An outdoor charger's wall plate has three cable holes in its top, and most installations use none of them. Each unused hole needs a closure that an electrician can press in by hand and pull out again.

- Hole: 24 mm diameter, through a 2.5 mm plastic wall.
- Rain falls on the outside; the closure must stay in without tools or glue.
- The cable clamps inside must stay free, so it may reach no more than 2.7 mm beyond the inner face.
- Temperature -30 to +40 °C, with sunlight.
- Number needed: 300,000 a year.

Rain on a level hole calls for a seal on the outer face and a grip behind the wall. EPDM suits sun and frost, and it stretches enough to do both in one moulded piece.

A 26.2 mm flange, 1.5 mm thick, closes the hole from outside. The neck is 24.6 mm, so it sits 0.3 mm a side tight in the hole. Behind the wall a lip of 25.8 mm holds it, tapering to 23.8 mm so that it enters by hand. The lip ends 2 mm beyond the inner face.

The inside is hollow, 22 mm wide, which lets the neck and lip fold inward during fitting. It also lets the lip strip out of a mould parted under the flange, once the core has left the hollow. With the core still in, the lip, 1.9 mm thick, would have to pass a gap of 1.3 mm at the neck, so the core stands on a third plate that opens first.

The model, in build123d:

```python
"""Blind plug."""

from build123d import *

WALL = 2.5
ENTRY_D = 24
THROAT = 22


def shape(*corners):
    """A polygon, anticlockwise; a third number rounds that corner."""
    with BuildSketch() as s:
        Polygon(*[c[:2] for c in corners], align=None)
        for x, y, r in (c for c in corners if len(c) > 2):
            fillet(s.vertices().sort_by_distance((x, y, 0))[0], r)
    return s.sketch


def turned(*profile, at=(Location(),), mode=Mode.ADD):
    """Revolves (radius, z) corners about z."""
    solid = revolve(Plane.XZ * shape(*profile), Axis.Z, mode=Mode.PRIVATE)
    add([place * solid for place in at], mode=mode)


PLUG_RIM = [(THROAT / 2, 0), (THROAT / 2, -WALL - 2), (ENTRY_D / 2 - 0.1, -WALL - 2), (12.9, -WALL - 0.5), (12.9, -WALL),
            (ENTRY_D / 2 + 0.3, -WALL), (ENTRY_D / 2 + 0.3, 0), (13.1, 0), (13.1, 1.5)]

with BuildPart() as p:
    turned(*PLUG_RIM, (0, 1.5), (0, 0))

result = p.part
```
